Where three clear panels of a 1.8 m ball meet, something must fill the joint of the frame beneath and hold the three panel corners. Three ribs, each 90 mm wide, end there at 120° to each other, 26.3 mm from the joint's middle. Below lies a flat gusset, 876.5 mm from the ball's centre, with an M6 thread in its middle. Its arms run out under the ribs; toward at least two of the panels it reaches only 23 mm from the middle. The panels' inner face is a sphere of 884 mm radius, and each panel has an M8 screw 1.8° from the joint, on the line to that panel's middle. These screws are tightened with 8 N m. Only the door has none, so at its five corners one thread stays empty. A rubber tape, 1 mm thick, runs along the ribs and on over the plate, under the panels' edges. A drive wheel may roll over the joint and press on it with up to 3.6 kN. With 20 joints in a ball, 240 pieces are needed a year.

Three 90 mm ribs at 120° leave a triangle between their ends, so the plate is a triangle with 90 mm sides. That leaves 0.3 mm to each rib.

It can stay flat. At 6 mm thick its top lies 882.5 mm from the ball's centre, and its points, 52 mm out, just reach the 884 mm sphere: √(882.5² + 52²) = 884. The panels rest on these points and on the rib ends beside them, and no rolling or milling is needed. Their own corners hang 1.5 mm above the plate's middle, over the tape. The gusset underneath backs the middle when a wheel passes, but at least two of the points reach 29 mm past it. Each point shares the wheel with two rib ends: a third of 3.6 kN at its tip gives 1200 × 24.2 / (20 × 6² / 6) = 242 MPa beside the M8 hole. 6061-T6 yields at 276 MPa, but this load comes and goes with each pass: the stress swings by 242 / 2 = 121 MPa about its mean, and the alloy endures only some 97 MPa, less beside a thread. So the points that stand past the gusset can crack in time. The gusset, 12 mm thick, must fill the angles between its arms out to the plate's points; even alone it then carries such a point's load at 1200 × 24.2 / (28 × 12² / 6) = 43 MPa.

Laser-cut 6061 suits 240 simple pieces a year. The three M8 threads are tapped through the full 6 mm and point at the ball's centre, so the panel screws stand square to the panels. One countersunk M6 hole in the middle holds the plate down with its head below the panels.

The part in CadQuery (millimetres):

```python
"""Corner plate."""

from math import radians, sqrt, tan
import cadquery as cq

BALL_R = 900
PANEL_T = 16
SHELL_IN = BALL_R - PANEL_T
CORNER_SCREW_IN = 1.8
FRAME_T = 6
RIB_W = 90
RIB_R = sqrt(SHELL_IN**2 - (RIB_W / 2) ** 2)  # a strip's edges touch the panel
RIB_IN = RIB_R - FRAME_T
NODE_IN = RIB_W / 2 * tan(radians(30))  # from the middle of a corner plate to its sides
NODE_Z = sqrt(RIB_IN**2 - NODE_IN**2)
FRAME_SINK = 13.8
CLEAR = {3: 3.4, 4: 4.5, 5: 5.5, 6: 6.6, 8: 9, 10: 11}

plate = (
    cq.Workplane(cq.Plane((0, 0, NODE_Z), (-1, 0, 0), (0, 0, 1)))
    .polygon(3, 4 * NODE_IN)
    .extrude(FRAME_T)
    .faces(">Z")
    .workplane(origin=(0, 0, 0))
    .cskHole(CLEAR[6], FRAME_SINK, 90)
)

drill = (
    cq.Workplane("XY", origin=(0, 0, RIB_R))
    .circle(8 / 2)
    .extrude(2 * FRAME_T, both=True)
    .rotate((0, 0, 0), (0, 1, 0), -CORNER_SCREW_IN)
)
for k in range(3):
    plate = plate.cut(drill.rotate((0, 0, 0), (0, 0, 1), 120 * k))

result = plate
```
